- Stiff back of a waist belt, between the back padding and the controller box, which carries the battery.
- Datum: the middle of the belt's back.
- Box: flat face 116 mm wide, reaching from 34 mm below the datum to 48 mm above it. Four 2.9 mm tapping screws hold it, 25 mm to each side, 3.7 mm above and 22.3 mm below the datum. Their heads are on the wearer's side.
- Each half of the belt starts 33 mm from the middle and is held against this part by hook-and-loop tape, so it can be drawn outward by up to 20 mm.
- The back is flat for 58 mm each way, then bends at 106 mm radius.
- The wearer's back pushes with up to 300 N.
- Sweat and rain; every gram counts.
- 5,000 a year.

The push of 300 N presses the plate flat against the box, which backs all but about 14 mm at each end. It hardly has to work in bending, so 2 mm of polypropylene is enough. PP is light, doesn't mind sweat, and can be sewn through to fix the padding.

The plate is 144 × 68 mm. That gives each half of the belt 39 mm of overlap for the tape at the narrowest setting, and 19 mm when it is drawn right out. The outer 30 mm hole reaches 10 mm into those 19 mm, so tape is left only above, below and beyond it. That will do, as the tape just keeps the belt's end in place: the belt's pull goes into the brackets at its sides. The last 14 mm at each end follow the belt's bend, and the corners are rounded to 20 mm so that they don't dig in.

Four 3.2 mm holes take the box's screws. Three 30 mm holes along the middle save about 4 g and stay more than 6 mm away from the screw holes.

With one thickness and no ribs there is no need for a mould: a steel-rule die cuts it from sheet, and a form gives it the curve.

The model, in FreeCAD:

```python
"""Lumbar plate."""

import math
import FreeCAD as App
import Part
from FreeCAD import Vector

TUBE_AT = (-120, 136)
BELT_H, BELT_BACK, BELT_TAPER, BELT_T = 90, 116, 6, 4
BELT_FLATS, BELT_RADII = (58, 42), (102, 101)  # half the back, the side; rear and front corners
PLATE_T = 2
PLATE_END, PLATE_H, PLATE_R = 72, 68, 20  # half the length along the belt, height, corner radius
LUMBAR_SCREWS = [(x, y) for x in (-25, 25) for y in (-50, -24)]

BACK_FAN_R = BELT_FLATS[0] / math.atan(math.sin(math.radians(BELT_TAPER)))  # the belt's back, laid flat, curves at this radius
BOX_ON_BELT = App.Rotation(Vector(1, 0, 0), BELT_TAPER).multVec(Vector(0, -TUBE_AT[0] - BELT_H, TUBE_AT[1] - BELT_BACK))
LUMBAR_HOLES = [(x, BOX_ON_BELT.y + y) for x, y in LUMBAR_SCREWS]


def walk(s):
    """The place at distance s along the belt; a negative s goes the other way round."""
    flat = max(-BELT_FLATS[0], min(s, BELT_FLATS[0]))
    fan = math.degrees(flat / BACK_FAN_R)
    roll = math.degrees((s - flat) / BELT_RADII[0])
    along_back = App.Placement(Vector(0, 0, 0), App.Rotation(Vector(0, 0, 1), fan), Vector(0, BACK_FAN_R, 0))
    round_corner = App.Placement(Vector(0, 0, 0), App.Rotation(Vector(0, 1, 0), roll), Vector(0, 0, -BELT_RADII[0]))
    return along_back * round_corner


def edges_of(a, b, count=6):
    """Stations (distance, half the height) of the plate from a to b, with its ends rounded."""
    spots = [a + (b - a) * k / count for k in range(count + 1)]
    for end, way in ((-PLATE_END, 1), (PLATE_END, -1)):
        if abs((a + b) / 2 - end) < PLATE_R:
            p, q = (math.acos(1 - abs(s - end) / PLATE_R) for s in (a, b))
            spots = [end + way * PLATE_R * (1 - math.cos(p + (q - p) * k / count)) for k in range(count + 1)]
    stations = []
    for s in spots:
        inset = max(PLATE_R - (PLATE_END - abs(s)), 0)
        cut = PLATE_R - math.sqrt(max(PLATE_R ** 2 - inset ** 2, 0))
        stations.append((s, PLATE_H / 2 - cut))
    return stations


def spline(points):
    curve = Part.BSplineCurve()
    curve.interpolate(Points=points, Parameters=[float(k) for k in range(len(points))])
    return curve.toShape()


def panel():
    """A sheet on the belt's outer face, flat along the back and bent round the rear corners."""
    low, high = BELT_T, BELT_T + PLATE_T
    bend, straight = BELT_FLATS[0], PLATE_END - PLATE_R
    marks = [-PLATE_END, -bend, -straight, straight, bend, PLATE_END]
    faces, ends, flat_rails, flat_ends = [], [], [], []
    for a, b in zip(marks, marks[1:]):
        rings = [[walk(s).multVec(Vector(0, y, z)) for y, z in ((-h, low), (h, low), (h, high), (-h, high))]
                 for s, h in edges_of(a, b)]
        rails = [spline([ring[k] for ring in rings]) for k in range(4)]
        # lower and upper edge
        faces += [Part.makeRuledSurface(rails[3], rails[0]), Part.makeRuledSurface(rails[1], rails[2])]
        if abs(a + b) / 2 < bend:
            flat_rails.append(rails)
            flat_ends += [rings[0], rings[-1]]
        else:
            # inner and outer face of a bend
            faces += [Part.makeRuledSurface(rails[0], rails[1]), Part.makeRuledSurface(rails[2], rails[3])]
        ends += [rings[0], rings[-1]]

    # inner and outer face of the flat back
    for i, j in ((0, 1), (3, 2)):
        outline = [rails[i] for rails in flat_rails]
        outline.append(Part.makeLine(flat_ends[-1][i], flat_ends[-1][j]))
        outline += [rails[j] for rails in reversed(flat_rails)]
        outline.append(Part.makeLine(flat_ends[0][j], flat_ends[0][i]))
        faces.append(Part.Face(Part.Wire(outline)))

    for ring in (ends[0], ends[-1]):
        faces.append(Part.Face(Part.makePolygon(ring + [ring[0]])))

    skin = Part.makeCompound(faces)
    skin.sewShape()
    return Part.makeSolid(skin.Shells[0])


holes = [Part.makeCylinder(3.2 / 2, PLATE_T + 2, Vector(x, y, BELT_T - 1)) for x, y in LUMBAR_HOLES]
for s in (-48, 0, 48):
    holes.append(Part.makeCylinder(30 / 2, PLATE_T + 2, walk(s).multVec(Vector(0, 0, BELT_T - 1))))

result = panel().cut(holes)
Part.show(result)
```
